The landing gear of a 4 kg drone has a front and a rear leg on each side, cut from 2 mm plate. Please design the rod that ties such a pair together and keeps the plates parallel.

Measured along the rod's axis from the front leg's inner face, the rear leg's inner face is at 154 mm. Each plate has a 3.2 mm hole on that axis, and its outer side is free for a tool. The plates are thin, so they need a square, flat seat round the hole.

If a skid catches on landing, one rod may have to push or pull with the aircraft's whole weight, 40 N. It flies in dry weather but lands in grass. Each aircraft has four of these rods, which makes 800 a year.

A solid 7 mm bright bar in 6061-T6 needs no work on its outside: it is sawn, and each end is faced, drilled and tapped. Facing sets the 154 mm length and gives the plates their square seat.

Each end takes an M3 x 10 screw through the leg. After the 2 mm plate, 8 mm of it enters the rod, so the thread is 9.5 mm deep and its core hole 12 mm, which leaves room for the tap's lead.

The 7 mm diameter leaves 2 mm of metal round the thread. The load hardly matters: 40 N on the 31 mm² section at the thread is 1.3 MPa. A 0.3 mm chamfer takes the burr off each end.

The part in CadQuery (millimetres):

```python
"""Cross rod. It lies along z, with its origin midway between the legs' inner faces: the front one is at z = -77."""

import cadquery as cq

M3_CORE, TAP_DEPTH, CORE_DEPTH = 2.5, 9.5, 12
ROD_D = 7
ROD_L = 154

r, half = ROD_D / 2, ROD_L / 2
end = [(r, half - 0.3), (r - 0.3, half), (3 / 2, half), (3 / 2, half - TAP_DEPTH), (M3_CORE / 2, half - TAP_DEPTH),
       (M3_CORE / 2, half - CORE_DEPTH), (0, half - CORE_DEPTH)]

result = (
    cq.Workplane("XZ")
    .polyline(end + [(x, -z) for x, z in reversed(end)])
    .close()
    .revolve(360, (0, 0, 0), (0, 1, 0))
)
```
